Eight coils are wound onto a stepping motor's stator, and this part keeps the wire off the iron at the rear end and carries a small lead board. From the stack's end face and axis: the stack is 29.5 mm long, with poles 5.2 mm wide and slots from 14.4 to 18.8 mm out, open to the bore by 1.3 mm and rounded in their corners by up to 0.25 mm; another insulator fills the front half. A needle 1 mm thick lays 27 turns of 0.45 mm wire on each pole. The housing leaves a ring-shaped room 5 mm high, from 13.7 mm out to eight flats 19 mm out, one behind each pole, and on one side a window 14 mm wide and 7.5 mm high. There the board, 0.8 mm thick, has two 1.2 mm holes 19.4 mm out and 9.4 mm apart, and phase wires must pass beneath it. Windings may reach 115 °C. 2,000 a year for this stage, and tens of thousands for the motor range.

A moulding can line all eight slots in one piece, and the motor range pays for the mould. PA6 V0 is tough enough for thin walls and can be staked hot; its life at 115 °C has to be tested.

The mould parts under a 0.8 mm deck that lies on the stack. Below it, a C-shaped liner enters each slot with 0.03 mm of play along the flat walls. It is 0.92 mm thick at the deck and tapers by 0.5° so that it leaves the mould. At 14.55 mm it stops 0.2 mm short of the stack's middle. Its mouth is 2.3 mm wide, so the needle doesn't touch it. The liner's outer corners are rounded by 0.3 mm, which keeps at least the walls' 0.03 mm of play there too. Sharp ones would cut up to 0.06 mm into the rounds in the slot's corners, in the 5 mm next to the deck, and the liner wouldn't go home freely.

Above the deck, a rim on the outside and a lip on each pole, both up to 3.8 mm, keep the turns from sliding off.

Two posts hold the board 5 mm above the stack, which leaves 1.2 mm over the rim for the phase wires. Their 1.1 mm pegs go through the board and are formed into 2 mm heads. These end at 6.5 mm, inside the window.

The part in build123d (millimetres):

```python
"""Rear insulator, with two posts and pegs for the lead board.

The pegs are drawn with their heads formed; as moulded (head = PEG_D) they are plain and end 8.1 above the stack.
"""

import math
from build123d import *

STACK_L = 29.5
STATOR_BORE = 26
POLES = 8
POLE_W = 5.2
SHOE_X = 14.4
YOKE_X = 18.8
POLE_ANGLE = 360 / POLES
MOULD_DRAFT, LINER_DRAFT, MOULD_R = 1, 0.5, 0.3
LINER_T, LINER_PLAY, LINER_L, LINER_MOUTH = 0.92, 0.03, STACK_L / 2 - 0.2, 2.3
DECK_T, DECK_X, RIM_APOTHEM, RIM_H, LIP_W = 0.8, 14.1, 18.7, 3.8, 8.6
LINED = LINER_T + LINER_PLAY
PEG_X = 19.4
PEG_SPAN = 9.4
PEG_D = 1.1
POST_D = 2.2
POST_H = 5
STAKE_D, STAKE_H = 2, 0.7  # a peg's head, formed hot over the board
BOARD_T = 0.8
UP = (Align.CENTER, Align.CENTER, Align.MIN)
RIGHTWARD = (Align.MIN, Align.CENTER)


def lean(height, draft):
    return height * math.tan(math.radians(draft))


def octagon(apothem, radius=0):
    with BuildSketch() as outline:
        RegularPolygon(apothem, POLES, major_radius=False, rotation=POLE_ANGLE / 2)
        if radius:
            fillet(outline.vertices(), radius)
    return outline.sketch


def drafted(low, high, z0, z1):
    """A solid between two outlines at two heights."""
    with BuildPart() as solid:
        for outline, z in ((low, z0), (high, z1)):
            with BuildSketch(Plane.XY.offset(z)):
                add(outline)
        loft(ruled=True)
    return solid.part


def slot_corners(inset=0.0):
    """A winding slot, centred on x between two poles, moved in from the iron by inset."""
    half, flank = POLE_ANGLE / 2, POLE_W / 2 + inset
    shoe, yoke = SHOE_X + inset, YOKE_X - inset
    lower = [Vector(u, v).rotate(Axis.Z, -half) for u, v in ((shoe, lean(shoe, half)), (shoe, flank), (yoke, flank), (yoke, lean(yoke, half)))]
    return [(p.X, p.Y) for p in lower] + [(p.X, -p.Y) for p in lower[2:0:-1]]


def winding_slot(inset, mouth, radius=0):
    """The slot with its mouth toward the bore."""
    with BuildSketch() as slot:
        Polygon(*slot_corners(inset), align=None)
        if radius:
            fillet(sorted(slot.vertices(), key=lambda v: (round(v.X, 3), v.Y))[1:], radius)
        with Locations((STATOR_BORE / 2 - 1, 0)):
            Rectangle(YOKE_X - STATOR_BORE / 2, mouth, align=RIGHTWARD)
    return slot.sketch


def round_the_poles():
    """One place for each slot."""
    return PolarLocations(0, POLES, start_angle=POLE_ANGLE / 2)


def liner():
    """The C that lines one slot, running down from z = 0."""
    with BuildPart() as tube:
        with BuildSketch(-Plane.XY) as section:
            Polygon(*slot_corners(LINER_PLAY), align=None)
            fillet(section.vertices(), MOULD_R)  # clears the rounds in the slot's corners
            add(winding_slot(LINED, LINER_MOUTH, MOULD_R), mode=Mode.SUBTRACT)
        extrude(amount=LINER_L)
        draft(tube.faces().sort_by(Axis.Z)[1:-1], neutral_plane=-Plane.XY, angle=LINER_DRAFT)
    return tube.part


def lip_section(thinner):
    with BuildSketch() as section:
        with Locations((SHOE_X + LINED / 2, 0)):
            Rectangle(LINED - 2 * thinner, LIP_W - 2 * thinner)
    return section.sketch


def insulator():
    """A deck on the stack's end at z = 0, with a rim and lips above it and a liner for each slot below."""
    top, inside = lean(RIM_H - DECK_T, MOULD_DRAFT), YOKE_X - LINED
    with BuildPart() as rim:
        add(drafted(octagon(RIM_APOTHEM, 1), octagon(RIM_APOTHEM - top, 1), DECK_T, RIM_H))
        add(drafted(octagon(inside), octagon(inside + top), DECK_T, RIM_H), mode=Mode.SUBTRACT)
    with BuildPart() as former:
        with BuildSketch():
            add(octagon(YOKE_X, MOULD_R))
            add(octagon(DECK_X), mode=Mode.SUBTRACT)
            with round_the_poles():
                add(winding_slot(LINED, LINER_MOUTH, MOULD_R), mode=Mode.SUBTRACT)
        extrude(amount=DECK_T)
        add(rim.part)
        with PolarLocations(0, POLES):
            add(drafted(lip_section(0), lip_section(top), DECK_T, RIM_H))
        with round_the_poles():
            add(liner())
    return former.part


PEGS = [(PEG_X, side * PEG_SPAN / 2) for side in (-1, 1)]
head = STAKE_D

board = POST_H + BOARD_T
with BuildPart() as rear:
    add(insulator())
    with Locations(*PEGS):
        Cone(POST_D / 2, POST_D / 2 - lean(POST_H, MOULD_DRAFT), POST_H, align=UP)
        Cylinder(PEG_D / 2, board, align=UP)
        with Locations((0, 0, board)):
            Cylinder(head / 2, STAKE_H * (STAKE_D / head) ** 2, align=UP)

result = rear.part
```
